Background: a prosthetic leg is taken off by pressing one button at the inner side of its lock, usually through trousers and by feel.

Requirements, measured from the leg's centreline:
- It sits on the end of a plunger 7.9 mm across, whose shoulder is at 53.5 mm. From there an M5 stud reaches 10 mm further out.
- The thigh socket above widens to about 68 mm at its brim, and the finger must find the button beyond it.
- The plunger moves 6 mm inward against about 7 N of spring.
- It must not come loose in daily use, yet must come off for service.
- Nothing sharp may meet finger or cloth. Sweat and rain.
- Yearly need: 1,500.

To be found by feel, the button has to stand out past the socket. It is 18 mm long and ends at 71.5 mm, some 3 mm beyond the brim.

It is a plain cylinder 12 mm across, enough for a fingertip at 7 N. The outer end is rounded at R2, so that it neither marks the finger nor catches cloth, and the inner edge has a 0.6 mm chamfer.

The M5 thread is 11.5 mm deep, so the 10 mm stud doesn't bottom and the button seats on the plunger's shoulder. About 3.6 mm of metal is left above the drill's point. Locking compound holds the thread and gives way to a firm turn.

It is turned from 6061-T6 bar, the tapped end first, and anodised black against sweat. A moulded button would need a threaded insert and a mould, which 1,500 a year hardly repay.

CAD program (CadQuery, mm):

```python
"""Release button."""

import math
import cadquery as cq

BUTTON_X = (53.5, 71.5)
BUTTON_D = 12

# M5 tapped hole, drilled two pitches deeper than its thread
TAP = 5
PITCH = 0.8
TAP_DEPTH = 11.5
DRILL_D = 4.2
DRILL_DEPTH = TAP_DEPTH + 2 * PITCH
POINT = DRILL_D / 2 / math.tan(math.radians(59))

button_tap = (
    cq.Workplane("XZ", origin=(0, 0, BUTTON_X[0]))
    .polyline([
        (0, 0),
        (TAP / 2, 0),
        (TAP / 2, TAP_DEPTH),
        (DRILL_D / 2, TAP_DEPTH),
        (DRILL_D / 2, DRILL_DEPTH),
        (0, DRILL_DEPTH + POINT),
    ])
    .close()
    .revolve(360, (0, 0), (0, 1))
)

button = (
    cq.Workplane("XY", origin=(0, 0, BUTTON_X[0]))
    .circle(BUTTON_D / 2)
    .extrude(BUTTON_X[1] - BUTTON_X[0])
    .faces("<Z").edges().chamfer(0.6)
    .faces(">Z").edges().fillet(2)
    .cut(button_tap)
)

result = button
```
